- Two of these carry the deck of a field robot, which is also its hatch lid. Yearly need: 50.
- Datum: the robot's centre line, and the top of the frame's two rails.
- Rails: 40 mm wide, centres at ±168, with M6 threads at ±174.
- The deck's underside lies 128 mm above the rails.
- Stiffeners hang from the deck at ±155 to ±167, 22 mm deep.
- Along the robot, the part's middle is 158 mm from the battery's centre. The battery must lift out past it, and reaches 132 mm with its plugs. A tray begins at 180.
- A 3 mm stay cord for the lid is knotted at a height of 103, and 13 mm behind the part's middle.
- Load: 200 N from the deck, spread across; double it for bumps.

Battery and tray leave 48 mm, so the strip is 40 mm wide, from 138 to 178. It stands as a bridge: feet on the rails, legs flush with the rails' inner faces, and a flat top under the deck.

With 400 N spread over 300 mm, the top bends with 15 N m. In 4 mm sheet the section is 40 x 4² / 6 = 107 mm³, so the stress is about 140 MPa. 5052-H32 yields near 190 MPa and takes the four folds at an inside radius of 4 mm. In 3 mm the stress would be 250 MPa.

The legs' outsides lie at ±152, which clears the stiffeners by 3 mm. The feet have 7.5 mm holes for M6, since folding and the welded rails both stray a little. A 4 mm hole in each leg takes the cord.

CAD program (CadQuery, mm):

```python
"""Deck hoop. x points ahead from the part's middle; z counts from the ground, so the rails' top lies at 425."""

import cadquery as cq

SHEET = 2
BODY_W = 400
DECK = 555
FLOOR = 383
CORD_HOLE = 4
CORD_Z = (537, 528)  # on the lid, on the hoop
HOOP_CORD_X = -13
TUBE = 40
FRAME_Z = FLOOR + SHEET
FRAME_TOP = FRAME_Z + TUBE
RAIL_Y = 168
HOOP = (40, 4)
HOOP_SCREW_Y = 174
FOOT_HOLE = 7.5  # for M6, with room for bending and welding

HALF = BODY_W / 2

wide, thickness = HOOP
foot, wall, top = RAIL_Y + TUBE / 2, RAIL_Y - TUBE / 2, DECK - SHEET - thickness
inner, outer = thickness, 2 * thickness  # bend radii

# centres of the bends
foot_y, foot_z = wall + outer, FRAME_TOP + outer
top_y, top_z = wall - inner, top - inner

hoop = (
    cq.Workplane("YZ", origin=(-wide / 2, 0, 0))
    # underside
    .moveTo(-foot, FRAME_TOP)
    .lineTo(-foot_y, FRAME_TOP)
    .tangentArcPoint((outer, outer))
    .lineTo(-wall, top_z)
    .tangentArcPoint((inner, inner))
    .lineTo(top_y, top)
    .tangentArcPoint((inner, -inner))
    .lineTo(wall, foot_z)
    .tangentArcPoint((outer, -outer))
    .lineTo(foot, FRAME_TOP)
    # upper side
    .lineTo(foot, FRAME_TOP + thickness)
    .lineTo(foot_y, FRAME_TOP + thickness)
    .tangentArcPoint((-inner, inner))
    .lineTo(wall + thickness, top_z)
    .tangentArcPoint((-outer, outer))
    .lineTo(-top_y, top + thickness)
    .tangentArcPoint((-outer, -outer))
    .lineTo(-wall - thickness, foot_z)
    .tangentArcPoint((-inner, -inner))
    .lineTo(-foot, FRAME_TOP + thickness)
    .close()
    .extrude(wide)
)

foot_holes = (
    cq.Workplane("XY", origin=(0, 0, FRAME_TOP))
    .pushPoints([(0, HOOP_SCREW_Y), (0, -HOOP_SCREW_Y)])
    .circle(FOOT_HOLE / 2)
    .extrude(thickness)
)
cord_holes = (
    cq.Workplane("XZ")
    .center(HOOP_CORD_X, CORD_Z[1])
    .circle(CORD_HOLE / 2)
    .extrude(HALF, both=True)
)

result = hoop.cut(foot_holes).cut(cord_holes)
```
